- Carries one row of magnets on a servo motor's shaft and closes their magnetic circuit. Three identical ones stand end to end over 54 mm; 30,000 a year.
- Shaft: 20.04 mm, ground. The core must hold on it by itself.
- Magnets: eight a row, 17.6 mm long, inner radius 14, each spanning 40°, 2.6 thick at the edges. They are glued on and need even spacing.
- Each row is to be turned 5° from the one in front, without a fixture.
- In front of the first core sits a ring with twelve 3 mm holes on a 26 mm circle, one of them at 0°.
- Load: about 3.2 N m a row at peak, reversing; 6700 rpm.

One shape has to do three things: guide flux, space magnets and set the skew. Pressing and sintering phosphorus iron powder gives all of it in one stroke, and the material is magnetically soft. Only the bore is ground afterwards, to 20 mm, for a press fit of 0.04 on the shaft.

The core is 28 mm across and 18 long, a third of the stack. Neighbouring magnets leave 5°, or 1.2 mm, between them at that radius, so eight ribs 1 mm wide space them. The ribs are only 0.6 high against magnet edges of 2.6, so that little flux leaks through them.

Two tapered studs, 0.8 high, stand on one face. The other face has two pockets turned by 5°, so each core clocks the next as it is pressed on. The first core's studs drop into the front ring's holes.

The model, in OpenSCAD:

```openscad
// Rotor core.

$fn = 96;

LEAD_IN = 0.5;
EDGE = 0.3;
STACK_L = 54;  // all the cores, end to end
CORE_SEAT_D = 20;
POLES = 8;
ROWS = 3;
ROW_L = STACK_L / ROWS;
SKEW = 5;  // from row to row
CORE_D = 28;
CORE_RIB_W = 1;
CORE_RIB_H = 0.6;
// two studs enter the pockets of the next core, which sets the skew
STUD_R = 12.4;
STUD_D = 1.6;
STUD_H = 0.8;
STUD_PLAY = 0.1;
STUD_DRAFT = 10;
RING_LAND = 0.05;
eps = 0.01;

module core_outline() {
    circle(d = CORE_D);
    for (i = [0 : POLES - 1])  // ribs that space the magnets
        rotate((i + 0.5) * 360 / POLES)
            translate([CORE_D / 2, 0])
                offset(r = EDGE)
                    square([2 * (CORE_RIB_H - EDGE), CORE_RIB_W - 2 * EDGE], center = true);
}

// Two drafted pins, d wide at z = 0, that start eps below it.
module studs(d, h) {
    for (a = [0, 180])
        rotate(a)
            translate([STUD_R, 0, -eps])
                cylinder(h = h + eps,
                         r1 = d / 2 + eps * tan(STUD_DRAFT),
                         r2 = d / 2 - h * tan(STUD_DRAFT));
}

stock = 0;

mouth = [
    [CORE_SEAT_D / 2 + RING_LAND + LEAD_IN, 0],
    [CORE_SEAT_D / 2 + RING_LAND, EDGE],
    [(CORE_SEAT_D - stock) / 2, EDGE]
];

module bore() {
    rotate_extrude()
        polygon(concat(
            [[0, -eps], [mouth[0][0], -eps]],
            mouth,
            [for (i = [len(mouth) - 1 : -1 : 0]) [mouth[i][0], ROW_L - mouth[i][1]]],
            [[mouth[0][0], ROW_L + eps], [0, ROW_L + eps]]
        ));
}

module core() {
    difference() {
        union() {
            linear_extrude(ROW_L) core_outline();
            translate([0, 0, ROW_L]) studs(STUD_D, STUD_H);
        }
        bore();
        rotate(SKEW) studs(STUD_D + STUD_PLAY, STUD_H + EDGE);
    }
}

core();
```
